We need the top rail that joins two rotor beams to the middle frame of a caged multirotor. Measure from the rail's middle.

- Three 30 x 30 uprights meet its underside at 0 and ±555 mm. Each has a central M8 thread in its end.
- A 60 mm wide beam crosses underneath at each ±600 mm. It is held by two M6 bolts, 10 mm either side of the beam's axis, in sleeves of 10 mm outside diameter that also pass through this rail.
- Corner brackets fix to the inner face and the underside at ±490 mm with M6 screws.
- A screen bracket sits on the top and outer faces and will be moved about.

In flight each beam pushes up with 704 N; a hard landing pulls down about as much. Nothing may stand above the top face at the uprights. Indoor use. Four a year.

The screen bracket has to move and the corner brackets need threads on two faces, so I take 30 x 30 slotted profile in 6063-T6. It is bought anodised, sawn to 1,250 mm and drilled. That length leaves 15 mm beyond the outermost bolt.

The M8 screws into the uprights sit in 14 mm sinks, 9 mm deep, so their heads finish below the top face. The four sleeve holes are 10.2 mm, a close fit on the 10 mm sleeves, which carry the shear.

The beam pushes 45 mm outside the upright: 704 N x 45 mm = 32 N m. The weakest section is at the sunk hole. Counting only the 2 mm outer lips left beside it, the modulus is about 840 mm³ and the stress 38 MPa, far below the alloy's yield of about 170 MPa.

The part in FreeCAD (millimetres):

```python
"""Cross member."""

import FreeCAD as App
import Part
from FreeCAD import Vector

ROTOR_X = 600
BEAM = 60
CORNER_R = 2
BEAM_SLOT_AT = 10  # two slots a face
MOUTH, LIP, WIDE, SHOULDER, FLOOR, DEEP = 8, 2, 16.5, 5, 9, 8.75
RAIL, PORT_D, SINK_D, SINK_DEEP = 30, 6.8, 14, 9  # 30 series, slot 8
CROSS_LENGTH = 1250
CORNER_X = ROTOR_X - BEAM / 2 - RAIL / 2
SLEEVE_HOLE = 10.2
CLEAR = 9  # clearance hole, M8
UP = Vector(0, 0, 1)
ALONG = Vector(1, 0, 0)


def slot_outline(face):
    half = [(face + 1, MOUTH), (face - LIP, MOUTH), (face - LIP, WIDE), (face - SHOULDER, WIDE), (face - DEEP, FLOOR)]
    return [(y, w / 2) for y, w in half] + [(y, -w / 2) for y, w in reversed(half)]


def bore(y, z, radius):
    """A bore along the whole rail."""
    return Part.makeCylinder(radius, CROSS_LENGTH, Vector(-CROSS_LENGTH / 2, y, z), ALONG)


bar = Part.makeBox(CROSS_LENGTH, RAIL, RAIL, Vector(-CROSS_LENGTH / 2, -RAIL / 2, -RAIL / 2))
bar = bar.makeFillet(CORNER_R, [e for e in bar.Edges if e.Length > RAIL + 1])

points = [Vector(-CROSS_LENGTH / 2, y, z) for y, z in slot_outline(RAIL / 2)]
slot = Part.Face(Part.makePolygon(points + points[:1])).extrude(ALONG * CROSS_LENGTH)
cuts = [slot.rotated(Vector(0, 0, 0), ALONG, angle) for angle in (0, 90, 180, 270)]
cuts.append(bore(0, 0, PORT_D / 2))
corner = (RAIL - 6.8) / 2
cuts += [bore(s * corner, t * corner, 1.8) for s in (-1, 1) for t in (-1, 1)]
rail = bar.cut(cuts)

holes = []
for x in (-CORNER_X, 0, CORNER_X):
    through = Part.makeCylinder(CLEAR / 2, RAIL, Vector(x, 0, -RAIL / 2), UP)
    sink = Part.makeCylinder(SINK_D / 2, SINK_DEEP, Vector(x, 0, RAIL / 2 - SINK_DEEP), UP)
    holes.append(through.fuse(sink))
for s in (-1, 1):
    for t in (-1, 1):
        x = s * ROTOR_X + t * BEAM_SLOT_AT
        holes.append(Part.makeCylinder(SLEEVE_HOLE / 2, RAIL, Vector(x, 0, -RAIL / 2), UP))

result = rail.cut(holes).removeSplitter()
Part.show(result)
```
